A camera drone sends its video through a small rod antenna, and this part holds that antenna on one of the frame's rear arms, a horizontal tube 10 mm in diameter. Take a point on the tube's axis as datum, with y aft and z up: the tube runs at 45° between −x and +y, and the antenna, 6.5 mm in diameter, 64 mm long and 4 g, starts at (0, −4, 13) and points aft and 22° down, with a cable plug 4.5 mm across entering its upper end. The part can be slid on from the tube's open end before the frame is closed, works outdoors, sees landings at 4 g, and is needed 250 times a year.

The load is tiny, 0.004 × 9.81 × 4 = 0.16 N, so the part only has to hold two cylinders at an odd angle. Powder-printed PA12 makes that shape without a tool, which 250 a year wouldn't repay.

The part is two short sleeves that run into each other. The one on the arm is 9 mm long and 13.4 mm across, bored 10.3. The one on the antenna is 11 mm long and 9.5 mm across, bored 6.8. The 0.3 mm of play in each bore is room for glue, so no screws or slits are needed.

The two axes pass 9.9 mm apart, which leaves 1.3 mm of nylon between the bores. A 6 mm upright stub fills the corner where the sleeves meet. The antenna's bore runs right through, so the cable plug can reach its upper end, and most of the antenna stands free below.

CAD program (build123d, mm):

```python
"""Antenna holder."""

from build123d import *

ARM_D = 10
GLUE_GAP = 0.3
VIDEO_AT = (0, -4, 13)
VIDEO_DROOP = 22
VIDEO_D = 6.5
CUT = Mode.SUBTRACT
Z = Vector(0, 0, 1)
UP = (Align.CENTER, Align.CENTER, Align.MIN)


def boss(d, start, way, length, mode=Mode.ADD):
    with Locations(Plane(start, z_dir=way)):
        Cylinder(d / 2, length, align=UP, mode=mode)


def bore(d, start, way, length):
    boss(d, start, way, length, CUT)


def at(place, *point):
    return (place * Pos(*point)).position


def along(place, way):
    return at(place, way) - place.position


VIDEO_PLACE = Pos(VIDEO_AT) * Rot(-90 - VIDEO_DROOP, 0, 0)

arm, way = Vector(-1, 1, 0).normalized(), along(VIDEO_PLACE, Z)
with BuildPart() as holder:
    boss(ARM_D + 3.4, -4.5 * arm, arm, 9)
    boss(VIDEO_D + 3, VIDEO_PLACE.position, way, 11)
    boss(6, (0, 0, 0), Z, 9)
    bore(ARM_D + GLUE_GAP, -20 * arm, arm, 40)
    bore(VIDEO_D + GLUE_GAP, VIDEO_PLACE.position, way, 30)

result = holder.part
```
